Behind the calf of a powered ankle brace, an actuator hangs in a yoke that swivels on this part. The part sits inside the plastic calf shell and passes the load to it. Datum: the swivel axis at the shell's outer face, outward positive.

- Yoke bush: 12 mm bore, 17 mm long, from -6.5 to +10.5 mm; 20 mm flange on the leg side, where the bore's edge is rounded 1 mm. It swivels 3 degrees each way.
- A retaining cap is held on the outer end by an M4 screw.
- Thrust along the leg, 35.5 mm outward: 560 N rated, 1,300 N peak.
- Two M5 screws come through the 5 mm wall: 40 mm up, where its outer face is at -3.2 mm and slopes 4 degrees; and 60 mm down, at -20.3 mm, sloping 14.5 degrees.
- The shell's channel is flat for 21 mm across.
- The leg starts at -20 mm on the axis and bows at about 400 mm radius; 3 mm of foam goes between.
- Sweat is likely; five a year.

The pin's root decides the material. It lies 42 mm from the thrust, so 560 N gives 23.6 N·m, which is 140 MPa in a 12 mm pin and about 325 MPa at peak. I choose 42CrMo4, milled in one piece with the pin, so there is no joint at the most loaded place. Nickel plating keeps sweat off.

The pin is ground to 11.96 mm and has a 1 mm root radius. It is 17.2 mm long, which leaves the 17 mm bush 0.1 mm of play at each end. Its end is tapped M4.

The stay is 20 mm wide to lie in the channel's flat. It is about 10 mm thick under the pin and about 5 mm at the two screw pads, where the moment has fallen away. Each pad is 22 mm long, follows the wall's slope there and is tapped M5. The face toward the leg is one 400 mm bow, so the foam lies evenly.

The part in build123d (millimetres):

```python
"""Calf anchor."""

import math
from build123d import *

SIDES = (-1, 1)
WALL = 5
SWIVEL_BUSH = (12, 14, 17, 20, 1)  # bore, outside, length, flange, its thickness
SWIVEL_NOSE = (18, 6)
SWIVEL_GAP = 0.5
SWIVEL_FLOAT, PIN_FILLET, SWIVEL_THREAD = 0.1, 1, 8  # play at each end
STAY_W = 20
STAY_PAD = 22
CALF_STAY_SCREWS = [(40, -3.2, 4), (-60, -20.3, -14.5)]  # from the swivel axis at the shell's outer face: up, outward, slope
CALF_STAY_BOW = (400, -8.4, -WALL - 12)  # its face toward the leg: radius, slope, and outward on the swivel axis
PLAY = 0.04
COARSE = {1.6: 0.35, 2: 0.4, 3: 0.5, 4: 0.7, 5: 0.8, 6: 1}
UP, DOWN = (Align.CENTER, Align.CENTER, Align.MIN), (Align.CENTER, Align.CENTER, Align.MAX)
CALF_STAY_SEATS = [Pos(x, 0, z) * Rot(0, slope, 0) for x, z, slope in CALF_STAY_SCREWS]


def tapped(size, depth):
    """A blind tapped hole down from each current place, with the drilled length under the thread."""
    Cylinder(size / 2, depth, align=DOWN, mode=Mode.SUBTRACT)
    Cylinder((size - COARSE[size]) / 2, depth + 2 * COARSE[size], align=DOWN, mode=Mode.SUBTRACT)


def bored(diameter, depth, lead_in=0.0):
    """A flat-bottomed hole down from each current place."""
    Cylinder(diameter / 2, depth, align=DOWN, mode=Mode.SUBTRACT)
    if lead_in:
        Cone(diameter / 2, diameter / 2 + lead_in, lead_in, align=DOWN, mode=Mode.SUBTRACT)


PIN_D, PIN_ROOT = SWIVEL_BUSH[0] - PLAY, SWIVEL_GAP - SWIVEL_NOSE[1] - SWIVEL_BUSH[4] - SWIVEL_FLOAT
PIN_END = PIN_ROOT + SWIVEL_BUSH[2] + 2 * SWIVEL_FLOAT
BOW_R = CALF_STAY_BOW[0]
BOW = Pos(0, 0, CALF_STAY_BOW[2]) * Rot(0, CALF_STAY_BOW[1], 0) * Pos(0, 0, -BOW_R)  # its centre
STAY_ENDS = [(BOW.inverse() * seat * Pos(-way * STAY_PAD / 2, 0, -WALL)).position for seat, way in zip(CALF_STAY_SEATS, SIDES)]
BOW_ENDS = [math.degrees(math.atan2(end.X, end.Z)) for end in STAY_ENDS]


def calf_stay_side():
    """From one screw's pad under the swivel to the other's, and back along the leg."""
    upper, lower = ([tuple((seat * Pos(x, 0, -WALL)).position)[::2] for x in (STAY_PAD / 2, -STAY_PAD / 2)] for seat in CALF_STAY_SEATS)
    top, bottom = (tuple((BOW * Rot(0, angle, 0) * Pos(0, 0, BOW_R)).position)[::2] for angle in BOW_ENDS)
    land = SWIVEL_BUSH[3] / 2
    with BuildSketch() as side:
        with BuildLine():
            FilletPolyline(top, *upper, (2 * land, -WALL - 3.4), (land + 2, PIN_ROOT), (-land, PIN_ROOT), (-23, -WALL - 11.3), *lower, bottom, radius=[1, 0, 10, 0, 0, 10, 0, 1])
            RadiusArc(bottom, top, BOW_R)
        make_face()
    return side.sketch


with BuildPart() as anchor:
    extrude(Plane.XZ * calf_stay_side(), STAY_W / 2, both=True)
    with Locations((0, 0, PIN_ROOT)):
        Cylinder(PIN_D / 2, PIN_END - PIN_ROOT, align=UP)
    fillet(anchor.edges().filter_by(lambda edge: edge.is_closed).sort_by(Axis.Z)[0], PIN_FILLET)
    chamfer(anchor.edges().sort_by(Axis.Z)[-1], 0.4)
    with Locations((0, 0, PIN_END)):
        tapped(4, SWIVEL_THREAD)
    with Locations(*CALF_STAY_SEATS):
        bored(5, 3 * WALL)  # tapped M5

result = anchor.part
```
